- Joins the yaw and roll joints of a small robot's head and hangs the head on its neck.
- Datum: crossing of the two axes; X forward, Y left, Z up, mm.
- Yaw servo, 20 wide, stands on z = -11.5, horn down on the Z axis, long end to y = -24.5; 2 mm screws at (±8, -22.5).
- Yaw bearing, 16 × 22 × 4, from z = -16.3 to -12.3. Its outer ring carries the head.
- Roll horn: face at x = -17.9, 16 across, four screws on a 12 circle, 3 deep at most. They can be driven only from the front, along X.
- Roll bearings, bore 16, from x = -20.9 to -16.9 and from 14.4 to 18.4.
- It rolls ±25° under a servo that begins at y = 13.5 and z = -5.3.
- Loads: 3.5 N down; 0.6 N m about either axis.
- One a robot, 20,000 a year.

The part is a cradle: a 2.6 mm floor under the yaw servo and an upright wall at each end for the roll axis. PA6-GF30 keeps it stiff in one moulding, with two slides for the journals.

A lip 0.8 mm thick rests on the yaw bearing's outer ring, so the head's weight goes into the bearing and not into the servo's horn.

The rear wall is 3.9 mm thick at its foot, a little less higher up, and its spigot adds 1.4 mm. An 8 mm screw then has at most 2.9 mm in the horn, under the 3 mm that it takes. Four flutes run through the front journal in line with these screws, so that a driver reaches them.

The floor's left edge is bevelled. Rolled 25°, a square corner would rise to about z = -5.1 and touch the servo above. Ribs 5 mm high stand 0.1 mm off the yaw servo's flanks and stiffen the long end of the floor.

CAD program (CadQuery, mm):

```python
"""Yaw carrier. Carries the yaw servo between the roll bearings, about the head's origin"""

from math import copysign
import cadquery as cq

DRAFT = 0.6  # degrees, on walls over 3 high
CLEAR = 2.3
CASE_W = 20
CASE_TAIL = 24.5
HORN_T = 3
HORN_CIRCLE = 12
FAR_HOLE = 22.5
HOLE_SIDE = 8
BIG_BEARING = (16, 22, 4)
SPIGOT = BIG_BEARING[2] - HORN_T  # a link fills the rest of the bore, beyond the horn
SHOULDER_D, SHOULDER_T = 18, 0.4  # bears on the inner ring alone
CRUSH, RIB_D, RIB_ROOM = 0.1, 1, 0.1  # moulded seats and journals stand RIB_ROOM clear of the ring, and their crush ribs reach CRUSH into it
SEAT_LEAD = 0.3
ROLL_RISE = 14.5
ROLL_HORN_X = -17.9
CARRIER_FLOOR, CARRIER_R, CARRIER_WALL, CARRIER_HORN_WALL = 2.6, 10, 2.6, 3.9
CARRIER_LIP, CARRIER_RIB = 0.8, 5  # the lip rests on the yaw bearing's outer ring, and carries the head
JOURNAL_X = 14.4  # where the front roll bearing begins


def journal(bearing, root, tip, lead=0.3):
    """A moulded journal along X for a bearing's inner ring, with a lead-in at its tip."""
    r, land = bearing[0] / 2, tip + copysign(lead, root - tip)
    section = (
        cq.Sketch()
        .circle(r - RIB_ROOM)
        .parray(r + CRUSH - RIB_D / 2, 45, 360, 4)
        .circle(RIB_D / 2)
        .reset()
        .clean()
    )
    envelope = (
        cq.Workplane("XY")
        .polyline([(tip, 0), (tip, r - 0.3), (2 * land - tip, r + 0.3), (root, r + 0.3), (root, 0)])
        .close()
        .revolve(360, (0, 0, 0), (1, 0, 0))
    )
    return cq.Workplane("YZ", origin=(root, 0, 0)).placeSketch(section).extrude(tip - root).intersect(envelope)


BRACKET_BACK = SPIGOT + SHOULDER_T
CARRIER_Z = HORN_T - ROLL_RISE  # the head's yaw servo stands on the carrier here
CARRIER_HALF = 11.8
CARRIER_SCREWS = [(side * HOLE_SIDE, -FAR_HOLE) for side in (1, -1)]

under, r = CARRIER_Z - CARRIER_FLOOR, CARRIER_R
rear, front = ROLL_HORN_X + BRACKET_BACK, JOURNAL_X - SHOULDER_T

carrier = (
    cq.Workplane("XY", origin=(0, 0, under))
    .polyline([
        (rear, -r), (-CARRIER_HALF, -r - 3), (-CARRIER_HALF, -CASE_TAIL - 0.6),
        (CARRIER_HALF, -CASE_TAIL - 0.6), (CARRIER_HALF, -r - 3), (front, -r),
        (front, r), (5, 12.6), (-5, 12.6), (rear, r),
    ])
    .close()
    .extrude(CARRIER_FLOOR)
    .edges("|Z")
    .edges(cq.selectors.BoxSelector((-CARRIER_HALF - 1, -r - 3.5, under), (CARRIER_HALF + 1, -r - 2.5, CARRIER_Z)))
    .fillet(3)
    .edges("|Z and <Y")
    .fillet(1.5)
    .edges("|Z and >Y")
    .fillet(6)
)

# rolls past the servo above
carrier = carrier.cut(
    cq.Workplane("YZ")
    .polyline([(11, CARRIER_Z), (13, CARRIER_Z), (13, CARRIER_Z - 1.1)])
    .close()
    .extrude(20, both=True)
)

for outer, inner in ((rear, rear + CARRIER_HORN_WALL), (front, front - CARRIER_WALL)):
    lean = 0.12 if inner > outer else -0.12
    wall = (
        cq.Workplane("XZ")
        .polyline([(outer, CARRIER_Z), (inner, CARRIER_Z), (inner - 2 * lean, r + 1), (outer, r + 1)])
        .close()
        .extrude(12, both=True)
    )
    cheek = (
        cq.Workplane("YZ", origin=(outer, 0, 0))
        .moveTo(-r, CARRIER_Z)
        .lineTo(r, CARRIER_Z)
        .lineTo(r - 0.2, 0)
        .threePointArc((0, r - 0.2), (0.2 - r, 0))
        .close()
        .extrude(inner - outer)
    )
    carrier = carrier.union(cheek.intersect(wall))

# under the roll horn: the rest of the bearing's journal, and the inner ring's shoulder
ring = ROLL_HORN_X + SPIGOT
carrier = carrier.union(journal(BIG_BEARING, ring, ROLL_HORN_X))
carrier = carrier.union(cq.Workplane("YZ", origin=(ring, 0, 0)).circle(SHOULDER_D / 2).extrude(SHOULDER_T))

end = JOURNAL_X + BIG_BEARING[2]
carrier = carrier.union(cq.Workplane("YZ", origin=(front, 0, 0)).circle(SHOULDER_D / 2).extrude(SHOULDER_T))
carrier = carrier.union(journal(BIG_BEARING, JOURNAL_X, end, lead=0.4))

carrier = carrier.cut(
    cq.Workplane("YZ", origin=(ROLL_HORN_X, 0, 0))
    .polarArray(HORN_CIRCLE / 2, 0, 360, 4)
    .circle(CLEAR / 2)
    .extrude(-ROLL_HORN_X)
)
# the driver reaches the roll horn's screws through these flutes
carrier = carrier.cut(
    cq.Workplane("ZY", origin=(end, 0, 0))
    .polarArray(HORN_CIRCLE / 2 * 1.04, 0, 360, 4)
    .circle(3.8 / 2)
    .extrude(end, taper=DRAFT / 2)
)
carrier = carrier.cut(cq.Workplane("ZY", origin=(end, 0, 0)).circle(5.4 / 2).extrude(end, taper=DRAFT))

# ribs along the servo's flanks
rib_in, rib_out = CASE_W / 2 + 0.1, CARRIER_HALF - 0.1
rib_back, rib_front = 1 - CASE_TAIL, 1 - r
flanks = (
    cq.Workplane("XY", origin=(0, 0, CARRIER_Z))
    .pushPoints([(side * (rib_in + rib_out) / 2, (rib_back + rib_front) / 2) for side in (1, -1)])
    .rect(rib_out - rib_in, rib_front - rib_back)
    .extrude(-CARRIER_Z, taper=DRAFT)
)
flank_profile = (
    cq.Workplane("YZ")
    .polyline([
        (-CASE_TAIL, CARRIER_Z), (1 - r, CARRIER_Z), (1 - r, CARRIER_Z + CARRIER_RIB),
        (-16, CARRIER_Z + CARRIER_RIB), (-CASE_TAIL, CARRIER_Z + 1.5),
    ])
    .close()
    .extrude(13, both=True)
    .edges("|X")
    .edges(cq.selectors.NearestToPointSelector((0, -16, CARRIER_Z + CARRIER_RIB)))
    .fillet(3)
)
carrier = carrier.union(flanks.intersect(flank_profile))

# a moulded seat for the yaw bearing's outer ring, with a lead-in at its mouth
mouth = under - CARRIER_LIP
seat_r = BIG_BEARING[1] / 2 + RIB_ROOM
seat = (
    cq.Sketch()
    .circle(seat_r)
    .parray((BIG_BEARING[1] + RIB_D) / 2 - CRUSH, 30, 360, 6)
    .circle(RIB_D / 2, mode="s")
    .reset()
    .clean()
)
lead_in = (
    cq.Workplane("XZ")
    .polyline([
        (0, mouth), (seat_r + SEAT_LEAD, mouth),
        (seat_r - SEAT_LEAD, mouth + 2 * SEAT_LEAD), (0, mouth + 2 * SEAT_LEAD),
    ])
    .close()
    .revolve(360, (0, 0, 0), (0, 1, 0))
)
carrier = carrier.union(
    cq.Workplane("XY", origin=(0, 0, mouth)).circle((BIG_BEARING[1] + 3) / 2).extrude(CARRIER_LIP)
)
carrier = carrier.cut(cq.Workplane("XY", origin=(0, 0, mouth)).placeSketch(seat).extrude(CARRIER_FLOOR))
carrier = carrier.cut(lead_in)

carrier = carrier.cut(
    cq.Workplane("XY", origin=(0, 0, under)).circle((BIG_BEARING[1] - 2) / 2).extrude(CARRIER_FLOOR)
)
carrier = carrier.cut(
    cq.Workplane("XY", origin=(0, 0, under)).pushPoints(CARRIER_SCREWS).circle(CLEAR / 2).extrude(CARRIER_FLOOR)
)

result = carrier
```
